The strap of a hand-held telescope has an oval pad that lies on the back of the hand, and this part is the pad's outer skin. Under it lies a 4 mm layer of soft foam, 77 x 53 mm in outline, which follows its shape. A piped binding, 7 mm thick, is sewn round the edge, its middle on an 81 x 58 mm oval 0.5 mm below the rim's plane. Above, an outer flap has its inner crown 12.5 mm over that plane, and two layers of 1 mm webbing must pass between. One webbing end is tacked to the skin and may pull with 50 N. It gets rain and sweat, and 20,000 are made a year.

Artificial leather, 1 mm thick, holds stitches and shrugs off sweat and rain. It is die-cut and formed over the foam.

I give it one smooth dome without corners or seams, so that the sheet forms without folds and the webbing lies flat on it. The dome is part of an ellipsoid, with a radius of 82.8 mm along the middle of the pad. It rises 9.8 mm above the rim's plane, which leaves 2.7 mm under the flap for the 2 mm of webbing.

The dome runs on below the rim's plane to the binding's middle, an oval of 81 x 58 mm, so that 3.5 mm of skin lies in the binding all round. A seam 1.5 mm inside the binding's edge then has 2 mm of skin beyond the stitches. A skin that ended at the rim's plane would measure 78 x 54 mm and reach only about 2 mm into the binding at the ends and 1.4 mm at the sides, which is too little to sew: the same seam would miss it at the sides and have only 0.5 mm of it beyond the stitches at the ends. Even with the longer edge, the skin has to be laid centrally before sewing.

The part in CadQuery (millimetres):

```python
"""Pad cover."""

import cadquery as cq

LEATHER = 1
DOME_DEPTH = 73
PAD_DOME = (82.8, 57)
PAD_HALF = (40.5, 29)  # half axes of the binding's middle, where the skin ends


def dome(half_axes, proud):
    """An ellipsoid whose cap stands above the plane of the pad's rim."""
    a, b = half_axes[0] + proud, half_axes[1] + proud
    return (
        cq.Workplane("XY", origin=(0, 0, -DOME_DEPTH))
        .moveTo(0, -b)
        .ellipseArc(a, b, -90, 0)
        .ellipseArc(a, b, 0, 90)
        .close()
        .revolve(360, (0, 0, 0), (0, 1, 0))
    )


def make_pad_cover():
    outline = (
        cq.Workplane("XY", origin=(0, 0, -DOME_DEPTH))
        .ellipse(*PAD_HALF)
        .extrude(2 * DOME_DEPTH)
    )
    return dome(PAD_DOME, 0).intersect(outline).cut(dome(PAD_DOME, -LEATHER))


result = make_pad_cover()
```
